- Rocker beside the left elbow in an arm support; carries a forearm trough in front and an upper-arm rest behind.
- Datum: tilt axis; X toward the hand, Y up, Z outward from the arm's middle plane, in mm.
- Tilt pin: steel hub, 20 in diameter and 14 long, with a 22 x 2 head on the arm's side. The bar is fixed to it for good.
- Yoke: holds the tilt pin's bushes, outside the bar. Its boss, 38 in diameter, starts at Z 76.
- Hinges at X 85 and −50: each has two dry flanged bushes, 14 outside, barrel 6, flange 20 x 1.
- Trough forks: slots from Z 57.8 to 76.2, cleared to 12.4 round each hinge. Their flanks stop against bar edges 12 above and below the hinge line.
- Tilt stop: meets a flat underside at Y −17, in front out to X 24 at 30° down, and behind out to X −24 at 25° up.
- Load: 160 N at proof, in the arm's middle plane.
- 60 a year.

The bar is flat but has seats, edges and stops at set places, so it is sintered from PA12, lying flat. The bush seats are reamed in a jig.

The forks leave 18.4 mm. Two 1 mm flanges and 0.4 mm of play make the bar 16 mm thick, from Z 59 to 75. At both ends it is 24 mm deep with round ends, so that the forks turn round it and stop on its straight edges. This leaves 5 mm of nylon round each bush.

The load lies 67 mm from the bar's middle. 160 N on one hinge twist it with 10.7 N m. The centres of the bushes' barrels are 10 mm apart, so the twist presses each seat with 1072 N. With its half of the load the inner seat bears 1152 N, or about 14 MPa on 14 x 6 mm.

In the middle, 24 mm would leave under 2 mm round the pin's hub. The bar therefore grows there to Y −17 below, which is also the flat for the tilt stop, and up to Y 18.6 above. A raised panel and four small ribs lie ahead of the hub.

CAD program (build123d, mm):

```python
"""Side bar left."""

import math
from functools import cache
from build123d import *

LEFT, RIGHT = 1, -1
CUFF_BUSH = (12, 14, 20, 1, 7)  # 80 N press their nylon seats with 9 MPa at most
FOOT_T = 12
PIN_HUB = 20
HUB_HEAD = (22, 2)
BAR_Z, BAR_T, BAR_LOW, TONGUE_R = 59, 16, -17, 12
BAR_SLEEVE, BAR_RIBS = (22, 44, 15, 2), (15, 5.5, 4)  # the tongue's sleeve: from, to, top, how proud; its ribs: first, pitch, how many
TILT_STOP_REACH = 24
HINGE_X = {"cradle": 85, "rest": -50}
HANGING = (Align.CENTER, Align.CENTER, Align.MAX)
BOND = 0.3


def outline(corners):
    """A face through corners (x, y, radius)."""
    points = [Vector(*c[:2]) for c in corners]
    ends, edges = [], []
    for k, p in enumerate(points):
        a, b = (points[k - 1] - p).normalized(), (points[(k + 1) % len(points)] - p).normalized()
        r, half = corners[k][2], math.radians(a.get_angle(b)) / 2
        ends.append((p + a * r / math.tan(half), p + (a + b).normalized() * (r / math.sin(half) - r), p + b * r / math.tan(half), r))
    for k, (start, middle, end, r) in enumerate(ends):
        edges.append(Edge.make_line(ends[k - 1][2], start))
        if r:
            edges.append(Edge.make_three_point_arc(start, middle, end))
    face = Face(Wire(edges))
    return face if face.normal_at().Z > 0 else -face


def slot(start, end, width, mode=Mode.ADD):
    """Draws a slot between two centres."""
    a, b = Vector(start), Vector(end)
    with Locations((a + b) / 2):
        SlotCenterToCenter((b - a).length, width, math.degrees(math.atan2(b.Y - a.Y, b.X - a.X)), mode=mode)


def pocket(d, depth):
    Cylinder(d / 2, depth, align=HANGING, mode=Mode.SUBTRACT)


def handed(part, side, built=LEFT, about=Plane.YZ):
    """The piece as built, or its mirror image for the other side."""
    if side == built:
        return part
    with BuildPart() as other:
        add(part)
        mirror(about=about, mode=Mode.REPLACE)
    return other.part


PINNED_T = {"swivel": FOOT_T, "tilt": BAR_T}


def pinned(place, joint):
    """Cuts the seat of a cuff pin's hub and head. place: on the face away from the pin's head, Z out of it."""
    with Locations(place):
        pocket(PIN_HUB + BOND, PINNED_T[joint])
        with Locations((0, 0, HUB_HEAD[1] - PINNED_T[joint])):
            pocket(HUB_HEAD[0] + BOND, 8)


@cache
def make_side_bar(side=RIGHT):
    """Origin on the tilt axis; the elbow rest hinges on its tail, and the cradle on its tongue.
    Z points outward on the right bar. The left one is its mirror image: it lies at Z -59 to -75, and -Z points outward."""
    if side == LEFT:
        return handed(make_side_bar(), side, RIGHT, Plane.XY)
    (start, end, top, proud), (first, pitch, count), tail = BAR_SLEEVE, BAR_RIBS, HINGE_X["rest"]
    with BuildPart() as bar:
        with BuildSketch(Plane.XY.offset(BAR_Z)):
            slot((tail, 0), (HINGE_X["cradle"], 0), 2 * TONGUE_R)
            add(outline([(tail + 16, -TONGUE_R, 0), (-TILT_STOP_REACH, BAR_LOW, 2), (end, BAR_LOW, 2), (end, top, 2), (10, top + 2, 30), (-6, top + 4, 12), (tail + 30, TONGUE_R, 0)]))
        extrude(amount=BAR_T)
        with BuildSketch(Plane.XY.offset(BAR_Z + BAR_T)):
            with Locations(((start + end) / 2, (top + BAR_LOW) / 2)):
                RectangleRounded(end - start - 1, top - BAR_LOW - 1, 3)
        extrude(amount=proud, taper=30)
        with Locations([(first + k * pitch, top + 1, BAR_Z + BAR_T / 2) for k in range(count)]):
            Cylinder(1.6, BAR_T - 2)
        pinned(Pos(0, 0, BAR_Z + BAR_T), "tilt")
        with Locations([(x, 0) for x in HINGE_X.values()]):
            Hole(CUFF_BUSH[1] / 2)
    return bar.part


result = make_side_bar(LEFT)
```
